Rear housing of a walking exoskeleton's back unit. X runs to the wearer's right, Y up from the hip axis, Z rearward.

- It closes against a flat plate at Z 5, with M4 threads at (±99, 64) and (±58, 251).
- A lithium battery, 148 × 74 × 72 mm, goes in from the rear, centred at Y 88. Its socket, 26 × 12 mm, snaps in at (−30, 88), and its body reaches 14 mm below the battery.
- The battery's door has two M4 screws at X ±82.
- A power board, 160 × 100 mm, lies at Z 33 about Y 184. Its plugs are reached through a hatch held by four M3 screws, 151 × 72 mm apart about Y 187.
- Two M25 cable glands leave sideways at Y 273, Z 44.
- A 22 mm stop button sits on the wearer's left side at Y 198, Z 64.
- The case must resist fire.
- 150 a year.

The case surrounds a lithium battery and a power board, so I take flame-rated PC-ABS V0. One moulding brings bay, screw channels and bosses together, which justifies a tool even at 150 a year.

The wall is 2.5 mm, with 1 degree of draft. The bay's floor lies at Z 24, which leaves 16.5 mm beneath for the socket's body and leads. With the 72 mm battery on it, and 2 mm for a squeezed foam pad, the shell comes to Z 98. At its floor the bay is 1 mm longer and wider than the battery. The socket's opening is 26.2 × 12.2 mm, which leaves 0.1 mm on each side: at the socket's own 26 × 12 mm it would have no play, and a slightly tight moulding wouldn't take it.

Channels 10 mm wide lead a key down to the four M4 screws, which clamp a 3 mm floor. The hatch opening is 140 × 92 mm, with insert bosses outside it. A narrower head, 76 mm wide, rises to Y 296 and carries the glands.

The gland and button holes face sideways, across the mould's opening direction. They are drilled afterwards, which saves slides in the tool.

The part in build123d (millimetres):

```python
"""Back shell."""

import math
from functools import cache
from build123d import *

RIGHT, LEFT = -1, 1
SIDES = (RIGHT, LEFT)
CLEAR = {2: 2.4, 3: 3.4, 4: 4.5, 5: 5.5, 6: 6.6}
DRAFT, POST_D = 1, 7  # draft of the mouldings, and screw posts in plastics
BACK_T = 5
PACK_Y, PACK_HALF, PACK_Z, PACK_CORNER, PACK_ROUND, PACK_WALL = (30, 258), (108, 94), 98, 26, 12, 2.5
HEAD_W, HEAD_Y, HEAD_Z, HEAD_ROUND, GLAND_Z, GLAND_HOLE = 76, 296, 68, 6, 44, 25.5
CONDUIT_Y = 273
PACK_SCREWS, CHANNEL_WAYS, CHANNEL_W, PACK_SEAT_Z = ((99, 64), (58, 251)), ((1, 0), (0, 1)), 10, 8
BATTERY = (148, 74, 72)
BAY_Y = 88
BAY_Z = 24
DOOR_SCREW_X = 82
BATTERY_SOCKET_X = -30
BATTERY_SOCKET = (30, 16)
SOCKET_PLAY = 0.2  # of the socket's body in the bay's floor
HATCH_Y = 187
HATCH_OPENING = (140, 92)
HATCH_HOLES = (151, 72)
STOP_BUTTON_Y = 198
STOP_BUTTON_Z = 64
STOP_BUTTON_HOLE = 22.3


def across(spots):
    """Spots and their twins across the Y axis."""
    return [(way * x, y) for x, y in spots for way in (1, -1)]


def corners(size, y=0):
    return [(i * size[0] / 2, y + j * size[1] / 2) for i in (1, -1) for j in (1, -1)]


PACK_SPOTS = across(PACK_SCREWS)


def level(z):
    return Plane.XY.offset(z)


def above(spots, z):
    """Mouths of holes, or seats of screws, on a face that looks along +Z."""
    return [Pos(x, y, z) for x, y in spots]


@cache
def turned(*outline):
    """A solid of revolution about Z from (radius, z) corners."""
    with BuildPart() as part:
        with BuildSketch(Plane.XZ):
            Polygon(*outline, align=None)
        revolve(axis=Axis.Z)
    return part.part


def holes(mouths, *steps, lead=0, point=False):
    """Stepped holes: (diameter, depth) from the mouth down, with a lead-in, and a drill's point if blind."""
    outline, top = [(0, 0)], 0
    for d, depth in steps:
        outline += [(d / 2 + lead, 0), (d / 2, -lead)] if lead and not top else [(d / 2, -top)]
        outline.append((d / 2, -depth))
        top = depth
    outline.append((0, -top - point * steps[-1][0] / 2 / math.tan(math.radians(59))))
    with Locations(*mouths):
        add(turned(*outline), mode=Mode.SUBTRACT)


def block(x, y, z, mode=Mode.ADD):
    """A box between two values on each axis."""
    with Locations((sum(x) / 2, sum(y) / 2, sum(z) / 2)):
        Box(abs(x[1] - x[0]), abs(y[1] - y[0]), abs(z[1] - z[0]), mode=mode)


def drafted(outline, z0, z1, draft=DRAFT, mode=Mode.ADD):
    """An outline that narrows as it rises, or with a negative draft widens."""
    extrude(level(z0) * outline, amount=z1 - z0, dir=(0, 0, 1), taper=draft, mode=mode)


def wide(size):
    return -size / 2, size / 2


def near(vertices, spots):
    return [min(vertices, key=lambda v: math.hypot(v.X - x, v.Y - y)) for x, y in spots]


def rounded_polygon(points):
    """A face from (x, y, corner radius) points."""
    with BuildSketch() as sketch:
        Polygon(*(p[:2] for p in points), align=None)
        for x, y, radius in points:
            if radius:
                fillet(near(sketch.vertices(), [(x, y)]), radius)
    return sketch.sketch


FLANK_SLOPE = (PACK_HALF[0] - PACK_HALF[1]) / (PACK_Y[1] - PACK_Y[0])


def pack_outline(off=0):
    low, high, corner = PACK_Y[0] + off, PACK_Y[1] - off, PACK_CORNER - off
    broad, narrow = (PACK_HALF[0] - FLANK_SLOPE * (y - PACK_Y[0]) - off * math.hypot(1, FLANK_SLOPE) for y in (low, high))
    return rounded_polygon([(broad, low, corner), (narrow, high, corner), (-narrow, high, corner), (-broad, low, corner)])


def head_outline(off=0):
    half = HEAD_W / 2 - off
    return rounded_polygon([(half, PACK_Y[1] - 20, 0), (half, HEAD_Y - off, HEAD_ROUND + 1 - off), (-half, HEAD_Y - off, HEAD_ROUND + 1 - off), (-half, PACK_Y[1] - 20, 0)])


def pack_body(wall=0):
    """The back unit, with the head from which the two conduits leave, the battery's bay, and a channel down to each screw."""
    with BuildPart() as head:
        drafted(head_outline(wall), BACK_T, HEAD_Z - wall)
        fillet(head.edges().group_by(Axis.Z)[-1], HEAD_ROUND - 1 - wall)
    with BuildSketch() as bay:
        with Locations((0, BAY_Y)):
            RectangleRounded(BATTERY[0] + 1 + 2 * wall, BATTERY[1] + 1 + 2 * wall, 5 + wall)
    with BuildSketch() as channels:
        for (x, y), (u, v) in zip(PACK_SPOTS, across(CHANNEL_WAYS)):
            SlotCenterPoint((x + 10 * u, y + 10 * v), (x, y), CHANNEL_W + 2 * wall)
    with BuildPart() as body:
        drafted(pack_outline(wall), BACK_T, PACK_Z - wall)
        fillet(body.edges().group_by(Axis.Z)[-1], PACK_ROUND - wall)
        add(head.part)
        drafted(bay.sketch, BAY_Z - wall, PACK_Z, -DRAFT, Mode.SUBTRACT)
        drafted(channels.sketch, BACK_T if wall else PACK_SEAT_Z, PACK_Z, -DRAFT, Mode.SUBTRACT)
    return body.part


GLAND_X = HEAD_W / 2 - (GLAND_Z - BACK_T) * math.tan(math.radians(DRAFT))
GLAND_MOUTHS = [Pos(-s * GLAND_X, CONDUIT_Y, GLAND_Z) * Rot(0, -s * (90 - DRAFT), 0) * Rot(0, 0, 90) for s in SIDES]
STOP_BUTTON_MOUTH = (Pos(FLANK_SLOPE * (STOP_BUTTON_Y - PACK_Y[0]) - PACK_HALF[0], STOP_BUTTON_Y, BACK_T) * Rot(0, 0, -math.degrees(math.atan(FLANK_SLOPE)))
                     * Rot(0, DRAFT, 0) * Pos(0, 0, STOP_BUTTON_Z - BACK_T) * Rot(0, -90, 0))
DOOR_SPOTS = across([(DOOR_SCREW_X, BAY_Y)])
HATCH_SPOTS = corners(HATCH_HOLES, HATCH_Y)


def pack_skin():
    with BuildPart() as skin:
        add(pack_body())
        holes(above(DOOR_SPOTS, PACK_Z), (5, 9))
        holes(above(HATCH_SPOTS, PACK_Z), (4, 7))
        holes(above(PACK_SPOTS, PACK_SEAT_Z), (CLEAR[4], PACK_SEAT_Z - BACK_T))
        block([BATTERY_SOCKET_X + x for x in wide(BATTERY_SOCKET[0] - 4 + SOCKET_PLAY)], [BAY_Y + y for y in wide(BATTERY_SOCKET[1] - 4 + SOCKET_PLAY)],
              (BAY_Z - PACK_WALL, BAY_Z), Mode.SUBTRACT)
        with BuildSketch(level(PACK_Z)):
            with Locations((0, HATCH_Y)):
                RectangleRounded(*HATCH_OPENING, 6)
        extrude(amount=-PACK_WALL, mode=Mode.SUBTRACT)
    return skin.part


def pack_room():
    with BuildSketch() as door_feet:
        for x, y in DOOR_SPOTS:
            SlotCenterPoint((x - math.copysign(4, x), y), (x, y), 9)
    with BuildSketch() as hatch_feet:
        with Locations(*HATCH_SPOTS):
            Circle(POST_D / 2)
    with BuildPart() as bosses:
        drafted(door_feet.sketch, PACK_Z - 11, PACK_Z, -DRAFT)
        drafted(hatch_feet.sketch, PACK_Z - 8.5, PACK_Z, -DRAFT)
    with BuildPart() as room:
        add(pack_body(PACK_WALL))
        add(bosses.part, mode=Mode.SUBTRACT)
    return room.part


with BuildPart() as shell:
    add(pack_skin())
    add(pack_room(), mode=Mode.SUBTRACT)
    holes(GLAND_MOUTHS, (GLAND_HOLE, PACK_WALL + 1))
    holes([STOP_BUTTON_MOUTH], (STOP_BUTTON_HOLE, PACK_WALL + 1))

result = shell.part
```
